In a delivery robot's lifting gear, a toothed ring turns 6° either way on a hub against a coil spring. Design the side plate for the hub's two faces, the same for both; 80 a year.

Datum: the hub's axis, with the arm level.

1. Hub: 12 mm thick, with 4 mm rivet holes at 38 mm radius, one at the top and one 118° to each side of it. A 52 mm sleeve stands out on one face.
2. Ring: 11.7 mm thick, 90 mm bore, roots of its teeth at 103 mm diameter. The plates must keep it on the hub.
3. Spring: 16 mm outside, 25 mm long, lying crosswise 35 mm below the axis, midway through the hub. The plates hold it in and take up to 151 N from its ends between them.
4. Two fixed stops, 12 mm across, at 38 mm radius and 30° above horizontal on each side. The hub swings 35° each way past them, and only the hub may touch them.
5. Room: 5 mm beyond the hub's outer face, fixings included.

The plate is a thin washer with three jobs, so its outline follows from what must pass and what must not. At 98 mm across it overlaps the ring's 90 mm bore by 4 mm, except at its slots, and stays inside the tooth roots.

The spring lies in a window 25 × 11.6 mm. Six millimetres from its axis, where the plate begins, a 16 mm spring is 10.6 mm wide. It therefore bulges into the window but can't fall through, and its ends bear on the window's ends. They rub there at every bump, so I cut the plate by laser from hardened spring strip, then tumble and blacken it.

Two open slots let the stops pass. They run 7.5 mm past the stop's centre at each end of the swing, so a 12 mm stop keeps 1.5 mm there. A 52.3 mm bore clears the sleeve, and three 4.1 mm holes take the rivets. At 1.5 mm thick, the plate leaves 3.5 mm for their heads.

The part in CadQuery (millimetres):

```python
"""Spring cheek. Riveted to each face of a rocker hub; the two hold the pivot gear between them, and the spring in their windows."""

import math
import cadquery as cq

ROCKER_SWING = 35  # each way
RIVET_HOLE = 4.1
STOP_R = 38
STOP_SPREAD = 60
STOP_SWING = ROCKER_SWING
STOP_SLOT = 13
RING_BORE = 90
ROCKER_HUB_CORE = 58
ROCKER_HUB_SLEEVE = 52
SPRING_R = 35
SPRING_L = 25
CHEEK_D, CHEEK_T, CHEEK_WINDOW, CHEEK_SPREAD = 98, 1.5, 11.6, 118  # the window is narrower than the spring, and so keeps it in


def polar(radius, degrees):
    return radius * math.cos(math.radians(degrees)), radius * math.sin(math.radians(degrees))


CHEEK_RIVETS = [polar(STOP_R, 90 + k * CHEEK_SPREAD) for k in (-1, 0, 1)]


def corners_on(body, d):
    """The upright edges of a body that lie on a circle about its origin."""
    return body.edges("|Z").filter(lambda e: abs(math.hypot(e.Center().x, e.Center().y) - d / 2) < 0.01)


def stop_slot(width):
    """The left one of two open slots, in which the rubber stops run."""
    middle = 90 + STOP_SPREAD
    # a fan with its tip behind the axis, so that its sides lie half a width outside the swing
    x, y = polar(-width / 2 / math.sin(math.radians(STOP_SWING)), middle)
    rim = [polar(RING_BORE, middle + k * STOP_SWING) for k in (-1, 0, 1)]
    slot = (
        cq.Workplane("XY")
        .polyline([(x, y), *[(x + u, y + v) for u, v in rim]])
        .close()
        .extrude(CHEEK_T)
        .cut(cq.Workplane("XY").circle(ROCKER_HUB_CORE / 2).extrude(CHEEK_T))
    )
    return corners_on(slot, ROCKER_HUB_CORE).fillet(STOP_SLOT / 2)


slot = stop_slot(STOP_SLOT + 2)
window = (
    cq.Workplane("XY")
    .center(0, -SPRING_R)
    .rect(SPRING_L, CHEEK_WINDOW)
    .extrude(CHEEK_T)
    .edges("|Z")
    .fillet(0.5)
)

part = cq.Workplane("XY").circle(CHEEK_D / 2).extrude(CHEEK_T).cut(slot).cut(slot.mirror("YZ"))
part = corners_on(part, CHEEK_D).fillet(2)

result = (
    part
    .cut(cq.Workplane("XY").circle((ROCKER_HUB_SLEEVE + 0.3) / 2).extrude(CHEEK_T))
    .cut(cq.Workplane("XY").pushPoints(CHEEK_RIVETS).circle(RIVET_HOLE / 2).extrude(CHEEK_T))
    .cut(window)
)
```
